The balance checks its sensitivity with a built-in weight. It acts on the lever 51 mm from the pivot, while the pan's load acts at 5 mm, and should stand for 210 to 220 g on the pan.

Datum: midway between the two lever arms, at the pivot's height.
- Lever arms: 11 to 12.3 mm left and right, with 90 degree vees whose corners lie 3.54 mm down. The weight's axis must lie at the pivot's height in them.
- Lifter: cheeks 14.5 to 15.7 mm left and right, with 90 degree vees whose corners lie 0.62 mm down when raised. It holds the axis 1.5 mm up and keeps the weight from shifting sideways. Then it sinks 3.2 mm and must let go completely.
- Stand: cheeks 19 mm left and right.
- Guard pin: underside 10.3 mm up. Lifter's floor: 15.8 mm down.

The mass must stay constant for years, and the cell's magnet must not pull at it. 4,000 a year.

The lever multiplies the weight by 51 / 5 = 10.2, so 220 g on the pan needs at most 21.6 g here. I aim at 21.2 g, which stands for 216 g.

The mass sits between the lever arms, where there is room: two discs of 16 mm diameter, each 5.5 mm wide, ending 2 mm short of the arms. They hold 2,212 mm³; neck and ends add 433 mm³. At 0.008 g/mm³ that makes 21.2 g.

A 5 mm neck lies in the lever's vees and brings the axis to the pivot's height. Further out, grooves 3 mm thick at the root rest in the lifter. They are 1.6 mm wide for its 1.2 mm cheeks, so the weight stays centred within 0.2 mm. Being only 1 mm deep, they come free once the lifter has sunk. At 36.5 mm long the weight keeps 0.75 mm from the stand at each end.

316 stainless is practically non-magnetic and doesn't rust. The spool is turned from bar, then polished, so that little dirt clings, and passivated.

The part in CadQuery (millimetres):

```python
"""Adjustment weight. Its vee grooves centre it in the lifter, clear of the lever arms, and let go when the lifter sinks.

Drawn upright, with the origin in its middle; its axis, Z here, lies from left to right in the balance.
"""

import cadquery as cq

sheet_t = 1.21
weight_l, weight_neck, weight_d, weight_discs = 36.5, 5, 16, (3.5, 9)
groove_d = 3
groove_w = 1.6
lifter_x = 14.5


def turned(corners):
    """Revolves a half section (r, z) about an upright axis."""
    return cq.Workplane("XZ").polyline(corners).close().revolve(360, (0, 0), (0, 1))


groove_x = lifter_x + sheet_t / 2

neck, root = weight_neck / 2, groove_d / 2
near, far = groove_x - groove_w / 2, groove_x + groove_w / 2
half = [(neck, weight_discs[0]), (weight_d / 2, weight_discs[0]), (weight_d / 2, weight_discs[1]), (neck, weight_discs[1]),
        (neck, near - neck + root), (root, near), (root, far), (neck, far + neck - root), (neck, weight_l / 2), (0, weight_l / 2)]
weight = turned(half + [(r, -z) for r, z in reversed(half)])

result = weight
```
